The forearm of a desktop arm is driven by a belt, through a large pulley fixed to a crank lever. This is the pulley. z = 0 is the end face of the lever's hub; z rises toward the lever, x along the crank.

- GT2 belt, 6 wide, centred at z 4.5; it must not wander off either side. The pulley has 102 teeth.
- The lever's hub is 28 across and fills the middle from z 0 to 9. Its flat face lies at z 9, with a key 8 × 5 (x × y) standing 2.4 proud at x 22.
- M3 screws join the two at x 21, y ±7.5.
- A neighbouring clamp passes 0.6 beyond z = 0, so nothing may project there.
- Torque: 1.33 N m at most, either way.

Make 200 a year, for dry indoor use.

Printed teeth are good enough for a 6 mm belt if they stand upright, so the pulley is a PETG print on its wider flange. The second flange leans outward from the teeth and needs no support.

It is 9 thick: 7 of tooth face between two 1 mm flanges. The bore is 28.2, so the hub centres it. The key takes the torque: 1.33 N m / 22 mm = 60 N on 8 × 2.4 mm, or 3 MPa. The two screws then only hold the faces together.

Their heads sink 3.2 into the face at z = 0, clear of the passing clamp, and stepped layers bridge the pocket ceilings. Five 11 mm holes lighten the web.

The part in CadQuery (millimetres):

```python
"""Crank pulley. X runs along the crank, Z from the end face of the lever's hub toward the lever."""

import math
import cadquery as cq


def polar(radius, angle):
    return cq.Vector(radius * math.cos(math.radians(angle)), radius * math.sin(math.radians(angle)))


def heading(vector):
    return math.degrees(math.atan2(vector.y, vector.x))


FOREARM, FORE_ANGLE = 188, 3  # elbow to wrist
FORE_DROP = 9  # the forearm tube passes over the elbow and falls to the wrist
TAIL_BACK = 60  # tail pin behind the elbow, along the tube
TUBE_ANGLE = FORE_ANGLE - FORE_DROP
TUBE_RISE = FOREARM * math.sin(math.radians(FORE_DROP))
CRANK = polar(-TAIL_BACK, TUBE_ANGLE) + polar(TUBE_RISE, TUBE_ANGLE + 90)
PUSH = 0.2  # play round the lever's hub and key
LEAD_IN = 0.4
COARSE_LAYER = 0.3  # for the large prints, whose teeth and seats stand upright
M3_HOLE = 3.4
M3_HEAD_ROOM = 6.2
BELT_PITCH = 2
BELT_LAND = 0.254
WHEEL_TEETH = 102
WHEEL_PITCH_R = WHEEL_TEETH * BELT_PITCH / math.tau
GROOVE_R, GROOVE_SINK = 0.68, 0.1
TOOTH_FACE, FLANGE_T = 7, 1
WHEEL_R, FLANGE_R = WHEEL_PITCH_R - BELT_LAND, 33.2
WHEEL_T = TOOTH_FACE + 2 * FLANGE_T
WHEEL_HOLE_D, WHEEL_HOLE_R, WHEEL_HOLE_STEP = 11, 22.5, 53
BELT_ANGLE = 24
HUB_R = 14
HEAD_DEPTH = 3.2
LEVER_SCREWS = [(21, -7.5), (21, 7.5)]
DOG, DOG_R = (8, 5, 2.4), 22  # keys the crank pulley to its lever


def bridged_pocket(head_room, depth, hole, layer):
    """A pocket that is printed mouth down, from z = 0 up. Three stepped layers bridge its ceiling round the screw's hole, so that it needs no support."""
    width = hole + PUSH
    room = cq.Workplane("XY").circle(head_room / 2).extrude(depth)
    slit = (
        cq.Workplane("XY", origin=(0, 0, depth))
        .circle(head_room / 2)
        .extrude(layer)
        .intersect(cq.Workplane("XY").box(4 * width, width, 4 * depth))
    )
    square = cq.Workplane("XY", origin=(0, 0, depth + layer)).rect(width, width).extrude(layer)
    octagon = (
        cq.Workplane("XY", origin=(0, 0, depth + 2 * layer))
        .rect(width, width)
        .extrude(layer)
        .edges("|Z")
        .chamfer(0.28 * width)
    )
    return room.union(slit).union(square).union(octagon)


def toothed(radius, teeth, height, phase=0):
    """GT2 pulley, from z = 0 up, with a groove at the angle phase."""
    grooves = (
        cq.Workplane("XY")
        .polarArray(radius - GROOVE_SINK, phase, 360, teeth)
        .circle(GROOVE_R)
        .extrude(height, combine=False)
    )
    return cq.Workplane("XY").circle(radius).extrude(height).cut(grooves)


def upper_flange():
    """Of a printed pulley, from z = 0 up: it leans out from the teeth, so that it needs no support."""
    return (
        cq.Workplane("XZ")
        .polyline([(0, 0), (WHEEL_R, 0), (WHEEL_R + 0.6, 0.5), (WHEEL_R + 0.6, FLANGE_T), (0, FLANGE_T)])
        .close()
        .revolve(360, (0, 0, 0), (0, 1, 0))
    )


def wheel_holes():
    return [polar(WHEEL_HOLE_R, 180 + k * WHEEL_HOLE_STEP) for k in range(-2, 3)]


teeth = toothed(WHEEL_R, WHEEL_TEETH, TOOTH_FACE, heading(CRANK) - BELT_ANGLE)
pulley = (
    cq.Workplane("XY")
    .circle(FLANGE_R)
    .extrude(FLANGE_T)
    .union(teeth.translate((0, 0, FLANGE_T)))
    .union(upper_flange().translate((0, 0, FLANGE_T + TOOTH_FACE)))
)
pulley = (
    pulley.faces(">Z")
    .workplane(origin=(0, 0, WHEEL_T))
    .pushPoints(wheel_holes())
    .hole(WHEEL_HOLE_D)
)
# pilot for the lever's hub
pulley = (
    pulley.faces(">Z")
    .workplane(origin=(0, 0, WHEEL_T))
    .cskHole(2 * HUB_R + PUSH, 2 * HUB_R + PUSH + 2 * LEAD_IN, 90)
)
dog_seat = (
    cq.Workplane("XY", origin=(DOG_R, 0, WHEEL_T))
    .box(*[size + PUSH for size in DOG], centered=(True, True, False))
    .translate((0, 0, -DOG[2] - PUSH))
)
pulley = pulley.cut(dog_seat)
pulley = (
    pulley.faces(">Z")
    .workplane(origin=(0, 0, WHEEL_T))
    .pushPoints(LEVER_SCREWS)
    .hole(M3_HOLE)
)
pocket = bridged_pocket(M3_HEAD_ROOM, HEAD_DEPTH, M3_HOLE, COARSE_LAYER)
for x, y in LEVER_SCREWS:
    pulley = pulley.cut(pocket.translate((x, y, 0)))

result = pulley
```
